- Fixed magnet of a spring-applied holding brake. It pulls a steel plate, 154 mm across with a 62 mm bore, over 0.2 mm against eight springs, 2,290 N in all.
- Datum: the pole face on the axis, measured back.
- Springs: 10.4 mm across, 18.2 mm long with the brake applied.
- Coil: 102 to 130 mm across, 24.5 mm long, on a 0.5 mm washer, potted. Header 6.7 × 7.4 mm, 67.5 mm above and, seen from behind, 7 mm left of the axis, at 22 mm.
- Housing: seat at 37 mm; a 77.8 mm boss reaches forward to 25 mm and its 74 mm collar to 22 mm. Six M5 screws enter from behind on an 89 mm circle, two of them level with the axis.
- Room: 159 mm across at 13 mm, 142 mm at the seat.
- Six M5 screws, 71.5 mm from the axis, hold the cover plate; brake torque is 107 N m.
- Shaft: 38 mm.
- 5,000 a year.

The body is the magnetic circuit, so it is mild steel, turned from a slug. The 27 mm deep coil groove parts two poles; the plate covers over 4,000 mm² of each. Pulling 2,290 N over both takes about 0.9 T. The narrowest ring, between recess and groove, then sees about 1.2 T, which mild steel carries.

Eight spring pockets, 11 mm across, lie in the inner pole. At 18 mm deep they leave the springs 18.2 mm with the brake applied, and 3 mm of steel before the recess. The 78 mm recess centres the body on the housing's boss. The fixing holes are blind, with 3 mm of steel between them and the coil.

The outside is 154 mm, then tapers to 140 mm to follow the room. A flat-bottomed sink on top takes the header, and a 6 mm hole leads the wires up to it. The pole face is ground, since the gap is only 0.2 mm.

The part in build123d (millimetres):

```python
"""Brake body.

The solid's z runs back from the pole face, and y is up.
A name that ends in _AT counts from the motor's mounting face, 231 in front of the pole face.
"""

import functools
import math
from build123d import *

FLOOR_AT = 268
REAR_HUB_D = 78
BRAKE_AT = 231
BRAKE_D = 154
BRAKE_BORE = 54
BRAKE_CONE_AT = 246
BRAKE_BACK_D = 140
COIL_R = (50, 66)
COIL_DEPTH = 27
BRAKE_RECESS_AT = 252
BRAKE_LEAD_X, BRAKE_LEAD_AT, BRAKE_HEADER_Y, BRAKE_HEADER_SINK = -7, 253, 67.5, 11
SPRINGS = 8
SPRING_R = 37
POCKET_D = 11
POCKET_DEPTH = 18
POST_R = 71.5
BRAKE_SCREW_PCD = 89
BRAKE_THREAD = 9
PITCH = {2.5: 0.45, 3: 0.5, 4: 0.7, 5: 0.8, 8: 1.25, 16: 2}
TAP_DRILL = {2.5: 2.05, 3: 2.5, 4: 3.3, 5: 4.2, 8: 6.8, 16: 14}
FOOT = (Align.CENTER, Align.CENTER, Align.MIN)
HEAD = (Align.CENTER, Align.CENTER, Align.MAX)


def tan(degrees):
    return math.tan(math.radians(degrees))


def polar(r, degrees):
    return r * math.cos(math.radians(degrees)), r * math.sin(math.radians(degrees))


def circle_of(r, count, start=0):
    return [polar(r, start + 360 * k / count) for k in range(count)]


BRAKE_SCREWS = circle_of(BRAKE_SCREW_PCD / 2, 6)
POSTS = circle_of(POST_R, 6)
POCKETS = circle_of(SPRING_R, SPRINGS)


def rounded_outline(points):
    """A face from corners (x, y) or (x, y, radius)."""
    with BuildSketch() as outline:
        Polygon(*[p[:2] for p in points], align=None)
        for radius in {p[2] for p in points if len(p) > 2}:
            fillet([v for v in outline.vertices() if any(p[2:] == (radius,) and math.dist(p[:2], (v.X, v.Y)) < 1e-4 for p in points)], radius)
    return outline.sketch


def section(points):
    """Half section of corners (r, z) or (r, z, radius), to be revolved about the axis."""
    with BuildSketch(Plane.XZ) as half:
        add(rounded_outline(points))
    return half.sketch


def on_top(y, z, x=0):
    """A plane that faces up; its y runs forward, toward the pole face."""
    return Plane(origin=(x, y, z), x_dir=(1, 0, 0), z_dir=(0, 1, 0))


def drill_depth(d, thread):
    return thread + 3 * PITCH[d]


@functools.cache
def tapped(d, thread):
    """A blind tapped hole that runs down from z = 0."""
    r, core, depth = d / 2, TAP_DRILL[d] / 2, drill_depth(d, thread)
    with BuildPart() as hole:
        revolve(section([(0, 0), (r, 0), (r, -thread), (core, -thread), (core, -depth), (0, -depth - core * tan(20))]), Axis.Z)
    return hole.part


def ring(inside, outside, height, edge=0):
    """A plain ring that stands on z = 0, by its diameters."""
    with BuildPart() as plain:
        Cylinder(outside / 2, height, align=FOOT)
        Cylinder(inside / 2, height, align=FOOT, mode=Mode.SUBTRACT)
        if edge:
            chamfer(plain.edges().filter_by(GeomType.CIRCLE), edge)
    return plain.part


BRAKE_L = FLOOR_AT - BRAKE_AT
POST_THREAD = 12
LEAD_WAY = 6


def brake_lead_way():
    """From the groove to the floor that the header stands on."""
    with BuildPart() as way:
        with Locations(on_top(BRAKE_HEADER_Y, BRAKE_LEAD_AT - BRAKE_AT, BRAKE_LEAD_X)):
            Cylinder(LEAD_WAY / 2, BRAKE_HEADER_Y - COIL_R[1] + 2, align=HEAD)
    return way.part


bore, out, back, pilot = BRAKE_BORE / 2, BRAKE_D / 2, BRAKE_BACK_D / 2, REAR_HUB_D / 2
cone, recess = BRAKE_CONE_AT - BRAKE_AT, BRAKE_RECESS_AT - BRAKE_AT
with BuildPart() as body:
    revolve(section([(bore, 0), (out, 0), (out, cone), (back, BRAKE_L), (pilot + 1, BRAKE_L), (pilot, BRAKE_L - 1), (pilot, recess), (bore, recess)]), Axis.Z)
    add(ring(2 * COIL_R[0], 2 * COIL_R[1], COIL_DEPTH), mode=Mode.SUBTRACT)
    with Locations(*POCKETS):
        Cylinder(POCKET_D / 2, POCKET_DEPTH, align=FOOT, mode=Mode.SUBTRACT)
    with Locations(*[Location((x, y, 0), (180, 0, 0)) for x, y in POSTS]):
        add(tapped(5, POST_THREAD), mode=Mode.SUBTRACT)
    # the fixing holes are blind, in the inner pole
    with Locations(*[(x, y, BRAKE_L) for x, y in BRAKE_SCREWS]):
        add(tapped(5, BRAKE_THREAD), mode=Mode.SUBTRACT)
    with Locations(on_top(BRAKE_HEADER_Y, BRAKE_LEAD_AT - BRAKE_AT, BRAKE_LEAD_X)):
        Cylinder(BRAKE_HEADER_SINK / 2, out - BRAKE_HEADER_Y, align=FOOT, mode=Mode.SUBTRACT)
    add(brake_lead_way(), mode=Mode.SUBTRACT)

result = body.part
```
